Three plastic gears in a toy's gearbox each need a shaft that turns with the gear. One design serves all three.

Take the face that the gear seats against as zero. The gear is pushed on from the long end. Its bore is 1.94 mm, and it reaches up to 8.5 mm. Beyond it a bearing of 2.1 mm bore starts at 8.9 mm and is closed at 14.6 mm. On the other side a second 2.1 mm bearing starts 0.75 mm behind zero and opens through the case at 2.6 mm. The shaft may stand out of the case there by 0.2 mm at most, because a leg swings past.

The gear must not creep along, and the shaft may float only slightly. The highest load is about 7 N, 1.9 mm before the longer bearing. The fastest shaft turns at 2,330 rpm, in grease. Yearly need: 300,000.

The seat and a knurl are all that keep this from being a plain pin. Turning it from thicker bar would waste material and time at 300,000 a year, so I head it from 2 mm wire and upset the collar in the same machine.

The collar is 3.2 mm across and 0.6 mm thick. The gear's bore grips the wire by 0.06 mm, to which the knurl adds 0.15 mm, and stops square on the collar, which leaves 0.15 mm to the bearing behind it. The shaft runs 2.5 mm one way and 14.5 mm the other, 17 mm in all, so each end lies 0.1 mm inside the case's face or the bore's floor. The end play is thus 0.15 + 0.1 = 0.25 mm. With it taken up toward the short end, that end stands out by only 0.05 mm. Both ends are pointed by 0.2 mm to find gear and bearings.

The 0.06 mm grip alone would not do, because as the plastic relaxes the gear could creep along. So a straight knurl 2.15 mm across its crests is rolled on from 1 to 4 mm past the seat, which lies inside even the shortest gear's 4.8 mm bore. Rolling presses 20 grooves into the wire, and their metal rises into the crests.

Strength is no issue. With 7 N so near a bearing the bending moment is about 11 N mm, or 14 MPa in 2 mm steel. Soft heading steel is enough, without hardening.

CAD program (build123d, mm):

```python
"""Gear shaft, along z from its short end. The gear's seat, which the brief takes as zero, lies at z = 2.5."""

from build123d import *

CROWN_X = (-6.5, -3.9, -2.7, -1.7)
SHAFT = (2, 17)
SHAFT_X = -9
SHAFT_COLLAR = (3.2, 0.6)
KNURL_D, KNURL_GROOVES = 2.15, 20  # across the crests
KNURL_AT = (1, 4)  # from the gear's seat, inside the shortest gear's bore


def gear_shaft_profile():
    r, length, point, seat = SHAFT[0] / 2, SHAFT[1], SHAFT[0] / 10, CROWN_X[0] - SHAFT_X
    rim, back = SHAFT_COLLAR[0] / 2, seat - SHAFT_COLLAR[1]
    return [(0, 0), (r - point, 0), (r, point), (r, back), (rim, back), (rim, seat), (r, seat), (r, length - point), (r - point, length),
            (0, length)]


def revolved(*points):
    with BuildPart() as part:
        with BuildSketch(Plane.XZ):
            Polygon(*points, align=None)
        revolve(axis=Axis.Z)
    return part.part


def make_gear_shaft():
    """The knurl's grooves go as deep into the wire as its crests stand out of it."""
    rise, (start, end) = (KNURL_D - SHAFT[0]) / 2, (CROWN_X[0] - SHAFT_X + at for at in KNURL_AT)
    reach = 2 * rise + 0.01  # just past the crests
    with BuildPart() as shaft:
        add(revolved(*gear_shaft_profile()))
        with Locations((0, 0, start)):
            Cylinder(KNURL_D / 2, end - start, align=(Align.CENTER, Align.CENTER, Align.MIN))
        with BuildSketch(Plane.XY.offset(start)):
            with PolarLocations(SHAFT[0] / 2 - rise, KNURL_GROOVES):
                Polygon((0, 0), (reach, -reach), (reach, reach), align=None)
        extrude(amount=end - start, mode=Mode.SUBTRACT)
    return shaft.part


result = make_gear_shaft()
```
